Background: a track belt is tightened by moving its idler's dead axle along slots. This piece holds and adjusts the axle's inner end on the hull wall's inside face.

Requirements, from the nominal axle centre:
- The axle, 25 mm in diameter, stands 16 mm out of the wall. It moves 12 mm toward the drive and 8 mm away.
- An M8 thread crosses the axle lengthwise to the machine, 8.5 mm from the wall. A screw must pull it away from the drive and be reached from behind.
- Belt pull at this end: up to 13 kN toward the drive.
- The wall has 9 mm holes 106 and 130 mm toward the drive, with screw heads outside.
- Room: 23 mm above and below the axle line, 20 mm out from the wall.
- Mass counts. 400 a year.

Beside the axle the load is simple compression, so aluminium will do and saves weight. The block is milled from 6061-T6 flat bar, 180 × 42 × 18 mm with round ends.

A pocket of 45.4 × 25.4 mm gives the axle its 20 mm of travel. It is 16.5 mm deep, which leaves 0.5 mm at the axle's end and a closed floor of 1.5 mm. About 336 mm² of section remains around it, so 13 kN gives 39 MPa. The bridge behind the pocket, 13.8 mm thick, is loaded harder, as the screw's head bends it. Taken as a built-in beam of 33.7 mm span it sees 55 N m, and the screw's way leaves 9.5 mm of its width, so the stress is about 180 MPa. 6061-T6 yields at 240 MPa or more, so the bridge holds with a factor of 1.3.

The tension screw runs in an 8.5 mm way drilled from the rear end, 8.5 mm above the wall face. That end is milled back 1.5 mm to a flat for the screw's washer.

Two blind M8 threads, 11 mm deep, take the screws through the wall. A 1 mm chamfer breaks the outer edge.

The part in FreeCAD (millimetres):

```python
"""Tension block.

The origin is the block's middle on the wall face, 54 mm toward the drive from the nominal axle centre.
X runs away from the drive, Z away from the wall; BLOCK_X, BLOCK_SCREWS_X and SLOT_X count from the drive's axle.
"""

import FreeCAD as App
import Part
from FreeCAD import Vector

WHEELBASE = 1012
SLACKEN, TIGHTEN = 12, 8  # travel of the idlers
SLOT_W = 25.4
BLOCK_X, BLOCK_L, BLOCK_H, BLOCK_T, BLOCK_FLAT = 958, 180, 42, 18, 1.5
BLOCK_POCKET, BLOCK_SCREW_H, BLOCK_SCREWS_X = 16.5, 8.5, (882, 906)
BLOCK_THREAD_L = 11
BLOCK_WAY = 8.5
BLOCK_EDGE = 1
PITCH = {3: 0.5, 4: 0.7, 5: 0.8, 6: 1, 8: 1.25, 10: 1.5, 12: 1.75, 14: 2, 16: 2}
TAP_DRILL = {4: 3.3, 5: 4.2, 6: 5, 8: 6.8, 10: 8.5, 12: 10.2, 14: 12}
SLOT_X, SLOT_L = WHEELBASE + (TIGHTEN - SLACKEN) / 2, TIGHTEN + SLACKEN


def slot(x, length, width, height):
    """A round-ended slot along X, up from the wall face; length is between the centres of its ends."""
    x0, x1, r = x - length / 2, x + length / 2, width / 2
    wire = Part.Wire([
        Part.LineSegment(Vector(x0, -r, 0), Vector(x1, -r, 0)).toShape(),
        Part.Arc(Vector(x1, -r, 0), Vector(x1 + r, 0, 0), Vector(x1, r, 0)).toShape(),
        Part.LineSegment(Vector(x1, r, 0), Vector(x0, r, 0)).toShape(),
        Part.Arc(Vector(x0, r, 0), Vector(x0 - r, 0, 0), Vector(x0, -r, 0)).toShape(),
    ])
    return Part.Face(wire).extrude(Vector(0, 0, height))


def tapped(x, d, depth):
    """A blind tapped hole from the wall face at x, drilled three pitches deeper than its thread."""
    thread = Part.makeCylinder(d / 2, depth, Vector(x, 0, 0))
    drill = Part.makeCylinder(TAP_DRILL[d] / 2, depth + 3 * PITCH[d], Vector(x, 0, 0))
    return thread.fuse(drill)


block = slot(0, BLOCK_L - BLOCK_H, BLOCK_H, BLOCK_T)
block = block.cut(Part.makeBox(2 * BLOCK_FLAT, BLOCK_H, BLOCK_T,
                               Vector(BLOCK_L / 2 - BLOCK_FLAT, -BLOCK_H / 2, 0)))
block = block.makeChamfer(BLOCK_EDGE, [e for e in block.Edges if e.CenterOfMass.z > BLOCK_T - 0.01])
block = block.cut(slot(SLOT_X - BLOCK_X, SLOT_L, SLOT_W, BLOCK_POCKET))
block = block.cut(Part.makeCylinder(BLOCK_WAY / 2, BLOCK_L / 2 + BLOCK_X - SLOT_X,
                                    Vector(BLOCK_L / 2, 0, BLOCK_SCREW_H), Vector(-1, 0, 0)))
for x in BLOCK_SCREWS_X:
    block = block.cut(tapped(x - BLOCK_X, 8, BLOCK_THREAD_L))

result = block
Part.show(result)
```
